Two hangers, 200 a year in all, carry the chest of an indoor humanoid robot on the pitch pins of its waist, and each sees up to 3 kN up or down at its pin. Measured from the pin's axis (X forward, Z up, Y outward from the robot's middle), the pin is 12 mm thick and runs in a flanged bush of 14 mm outside, 7 long, with its 1 mm flange toward the waist's cross, which ends at Y 42.9; the chest's front plate lies against X 30, with M4 screws at Z 58 and 72 and 3 mm dowels at Z 49 and 81, and its back plate against X −70, with the same screws and one dowel at Z 49, all at Y 47.5. A drive housing begins at Y 52 and the battery bay at Z 87. The waist yaw drive's three wires, 4 mm across together, pass through the left hanger at about X −26, Z 41.

Between the cross and the drive housing there is room for a flat plate and no more. With the bush's flange and 0.1 mm of play inside, it runs from Y 44 to 51: 7 mm thick, and 1 mm clear of the housing. It is milled from 6061-T6.

The outline starts as a 12 mm radius round the bush and spreads straight to both chest plates. That brings the load from one pin out to edges 100 mm apart. The edges are 40 mm high, which spaces the two screws and the dowels, and the top stops 2 mm under the battery bay.

Level with the pin, the 14 mm bore leaves 5.8 mm of metal in front and 11.3 mm behind: 3 kN / ((5.8 + 11.3) × 7 mm²) = 25 MPa. The thinnest wall, 5 mm, lies under the bore, and a load down shears it on both sides of the pin: 3 kN / (2 × 5 × 7 mm²) = 43 MPa at most. A five-sided window takes out the middle, where little load runs, and lets the yaw drive's wires through. The M4 threads are drilled 9 mm deep into the edges.

The model, in build123d:

```python
"""Chest cheek. Hangs the chest on the waist cross; drawn about its own middle plane."""

import math
from typing import NamedTuple
from build123d import *

WAIST_DRIVE = (38, 92, 85)  # output face of the left waist drive, from the cross
SHOULDER = (-20, 186, 258)  # where pitch, roll and yaw axes meet, from the waist cross
SHOULDER_RISE = 28  # the pitch axis rises outward
DECK_Z = 323  # top of the chest frame


class Drive(NamedTuple):
    """One size of joint module. Its output face lies on z = 0 and its body below."""

    od: int
    length: int  # mounting face to rear cap
    plate: int  # thickness of the link that it is screwed to
    screw: int  # thread of the mounting and output screws
    mount: tuple  # circle and number of the mounting screws
    output: tuple  # circle and number of the output screws
    nose: int  # pilot of the housing
    head: int  # output flange
    pilot: int  # pilot of the output flange
    bearing: tuple  # crossed roller bearing: bore, outside, width
    gear: tuple  # cycloidal set of one stage: pin ring's outside, pin circle, width
    ratio: int  # lobes of each disc; the ring has one pin more, and the output turns against the motor
    carrier: tuple  # thickness of its front plate and of each of the two discs; their bore, over the eccentric's rollers; circle and diameter of its posts
    motor: tuple  # stator's outside, bore, stack, length over the windings, rotor's bore
    ball: tuple  # rotor bearings: bore, outside, width
    tube: int  # cable tube's outside
    cap_screw: float
    motor_torque: float  # N m, all day
    rated: int  # N m at the output, after a loss of 15 % in the reducer
    peak: int
    speed: int  # degrees a second
    grams: tuple  # bearing's outer and inner ring, pin ring, carrier, eccentric, stator, rotor
    variant: str = ""  # of the cycloidal set

    @property
    def throw(self):
        """Of the eccentric."""
        return round(0.375 * self.gear[1] / (self.ratio + 1), 2)

    @property
    def disc_fronts(self):
        first = self.gear_front - self.carrier[0] - DISC_GAP
        return first, first - self.carrier[1] - DISC_GAP

    @property
    def discs_back(self):
        return self.disc_fronts[1] - self.carrier[1]

    @property
    def ball_boss(self):
        """Radius round a rotor bearing, inside the rotor."""
        return min(self.ball[1] / 2 + 1.6, self.motor[4] / 2 - 0.3)

    @property
    def bearing_press(self):
        """Round the output bearing's outer ring; its bevelled retaining ring keeps it clamped when the housing is warm."""
        return round(0.0004 * self.bearing[1], 3)

    @property
    def seat(self):
        return -self.plate - 1

    @property
    def bearing_front(self):
        return self.seat - LIP

    @property
    def gear_front(self):
        return self.bearing_front - self.bearing[2]

    @property
    def gear_back(self):
        return self.gear_front - self.gear[2]

    @property
    def overhang(self):
        return (self.motor[3] - self.motor[2]) / 2

    @property
    def stack_front(self):
        return self.gear_back - 1 - self.overhang

    @property
    def stack_back(self):
        return self.stack_front - self.motor[2]

    @property
    def shield_front(self):
        return self.stack_back - self.overhang - 1

    @property
    def board_front(self):
        return self.shield_front - SHIELD_WEB - BOARD_GAP

    @property
    def board_back(self):
        return self.board_front - BOARD

    @property
    def back(self):
        return self.seat - self.length

    @property
    def cap_circle(self):
        return (self.od + self.motor[0]) / 2

    @property
    def ring(self):
        """Radius of the link round the mounting screws."""
        return math.ceil((self.mount[0] + COUNTERBORE[self.screw]) / 2 + 1.2)

    @property
    def disc(self):
        """Radius of the link round the output screws."""
        return math.ceil((self.output[0] + COUNTERBORE[self.screw]) / 2 + 1.5)


D80 = Drive(80, 58, 7, 4, (73, 4), (46, 6), 62, 56, 32, (40, 65, 10), (66, 57, 13), 51, (3, 4, 26, 41, 6), (70, 51, 10, 20, 40), (12, 21, 5), 10, 2.5, 0.75, 32, 75, 400, (93, 67, 85, 200, 25, 192, 72))
DISC_GAP = 0.2
LIP = 2  # holds the output bearing; the pilots are as high
SHIELD_WEB = 2
BOARD_GAP = 2
BOARD = 1.6
COUNTERBORE = {2: 4.4, 3: 6.2, 4: 7.6, 5: 9.2, 6: 10.6, 8: 13.5}
PITCH = {1.6: 0.35, 2: 0.4, 2.5: 0.45, 3: 0.5, 4: 0.7, 5: 0.8, 6: 1, 8: 1.25}
LENGTH = {2: 12, 3: 8, 4: 10, 5: 12, 6: 16}  # the usual screw of each thread
GRIP = {2: 6, 3: 3, 4: 3, 5: 3.5, 6: 4}  # metal under its head
DOWEL = {3: (8, 3), 4: (10, 3.5), 5: (12, 4.5), 6: (14, 6), 8: (18, 9)}  # ISO 2338 m6: length, and how far it stands out
DOWEL_PRESS = 0.02


def tap_depth(d, grip=None):
    """Drilled depth for the usual screw: three pitches past its tip."""
    return LENGTH[d] - (grip or GRIP[d]) + 3 * PITCH[d]


CUT = Mode.SUBTRACT


def polar(radius, angle, centre=(0, 0)):
    return centre[0] + radius * math.cos(math.radians(angle)), centre[1] + radius * math.sin(math.radians(angle))


def belt(*wheels):
    """The outline that a belt takes round circles (u, v, radius), anticlockwise. A negative radius is an inside corner, none a sharp one."""
    wheels = [(*w, 0)[:3] for w in wheels]
    runs = []
    for (u0, v0, r0), (u1, v1, r1) in zip(wheels, wheels[1:] + wheels[:1]):
        out = math.degrees(math.atan2(v1 - v0, u1 - u0) - math.acos((r0 - r1) / math.hypot(u1 - u0, v1 - v0)))
        runs.append((polar(r0, out, (u0, v0)), polar(r1, out, (u1, v1)), out))
    edges = []
    for (u, v, r), (_, arrive, before), (leave, end, after) in zip(wheels, runs[-1:] + runs, runs):
        wrap = (after - before) % 360 if r > 0 else -((before - after) % 360)
        if r and 0.01 < abs(wrap) < 359.99:
            edges.append(Edge.make_three_point_arc(arrive, polar(r, before + wrap / 2, (u, v)), leave))
        edges.append(Edge.make_line(leave, end))
    return Face(Wire(edges))


def outline(*corners):
    """A polygon through corners (u, v, radius), anticlockwise, each rounded to its radius."""
    wheels = []
    for before, corner, after in zip(corners[-1:] + corners, corners, corners[1:] + corners[:1]):
        here, radius = Vector(corner[:2]), (*corner, 0)[2]
        a, b = (Vector(before[:2]) - here).normalized(), (Vector(after[:2]) - here).normalized()
        centre = here + (a + b).normalized() * (radius / math.sin(math.radians(a.get_angle(b)) / 2))
        wheels.append((centre.X, centre.Y, math.copysign(radius, b.cross(a).Z)))
    return belt(*wheels)


def disc(radius, u=0, v=0):
    return Face(Wire.make_circle(radius, Plane((u, v, 0))))


def pad(plane, low, high, *faces, mode=Mode.ADD):
    """Extrudes sketches on a plane from one level to another."""
    extrude([plane.offset(low) * face for face in faces], amount=high - low, dir=plane.z_dir, mode=mode)


def along_y(y0, y1, *faces, mode=Mode.ADD):
    """Sketches in (x, z)."""
    pad(Plane.XZ, -y1, -y0, *faces, mode=mode)


def spot(point, normal):
    """A place on a face, with the way out of it."""
    return Plane(origin=point, z_dir=normal)


def pegs(places, diameter, low, high):
    return [Solid.make_cylinder(diameter / 2, high - low, place.offset(low)) for place in places]


def drill(places, diameter, depth, above=0):
    """Holes from above each place to a depth below it."""
    add(pegs(places, diameter, -depth, above), mode=CUT)


def tap(places, d, grip=None):
    drill(places, d, tap_depth(d, grip))


def dowel_seats(places, d):
    length, out = DOWEL[d]
    drill(places, d - DOWEL_PRESS, length - out + 0.6)


X = Vector(1, 0, 0)


class Pivot(NamedTuple):
    """A pin in a wrapped, PTFE-lined bush of ISO 3547, whose flange is as thick as its wall."""

    pin: int
    bush: int
    flange: int
    length: float  # over the flange

    @property
    def wall(self):
        return (self.bush - self.pin) / 2

    @property
    def gap(self):
        """Between the two links."""
        return self.wall + PLAY


CROSS_PIVOT = Pivot(12, 14, 20, 7)
PLAY = 0.1  # along a pivot
CHEEK = (44, 51)  # inner and outer face of the chest's cheeks
CHEST_FRONT, CHEST_BACK = (WAIST_DRIVE[0] + D80.seat, WAIST_DRIVE[0] - 1), (-77, -70)
FRAME_BOTTOM = 45
BAY = (45, 87, 311)  # half width, bottom and top of the battery bay
SHOULDER_PLATE = (-137, -128)  # along the pitch axis
SHOULDER_EDGE_DOWELS = (37, 6)
CHEEK_SCREWS, CHEEK_DOWELS = (58, 72), (49, 81)
DECK = 7
DECK_DOWELS = (-18, 18)


def cross_places(cheek, shoulder, deck):
    """Where cheeks, shoulder plates and deck meet the two chest plates: (y, z) of holes at those places along their edges."""
    slant = Pos(SHOULDER) * Rot(SHOULDER_RISE, 0, 0)
    left = [(sum(CHEEK) / 2, z) for z in cheek] + [tuple((slant * Pos(0, sum(SHOULDER_PLATE) / 2, z)).position)[1:] for z in shoulder]
    return left + [(-y, z) for y, z in left] + [(y, DECK_Z - DECK / 2) for y in deck]


def plate_places(way, cheek=(), shoulder=(), deck=()):
    x = CHEST_FRONT[0] if way > 0 else CHEST_BACK[1]
    return [spot((x, y, z), X * way) for y, z in cross_places(cheek, shoulder, deck)]


def plate_dowels(way):
    """Two dowels set each member on the front plate, and one in each cheek sets the back plate."""
    return plate_places(1, CHEEK_DOWELS, SHOULDER_EDGE_DOWELS, DECK_DOWELS) if way > 0 else plate_places(-1, CHEEK_DOWELS[:1])


half = (CHEEK[1] - CHEEK[0]) / 2
with BuildPart() as cheek:
    along_y(-half, half, belt((0, 0, 12), (CHEST_FRONT[0], FRAME_BOTTOM), (CHEST_FRONT[0], BAY[1] - 2), (CHEST_BACK[1], BAY[1] - 2), (CHEST_BACK[1], FRAME_BOTTOM)))
    along_y(-half, half, disc(CROSS_PIVOT.bush / 2), outline((-4, 18, 6), (16, 50, 6), (16, 73, 6), (-54, 73, 6), (-54, 50, 6)), mode=CUT)
    tap([spot((x, 0, z), X * way) for way, x in ((1, CHEST_FRONT[0]), (-1, CHEST_BACK[1])) for z in CHEEK_SCREWS], 4)
    dowel_seats([spot((p.origin.X, 0, p.origin.Z), p.z_dir) for p in plate_places(1, CHEEK_DOWELS)[:2] + plate_dowels(-1)[:1]], 3)

result = cheek.part
```
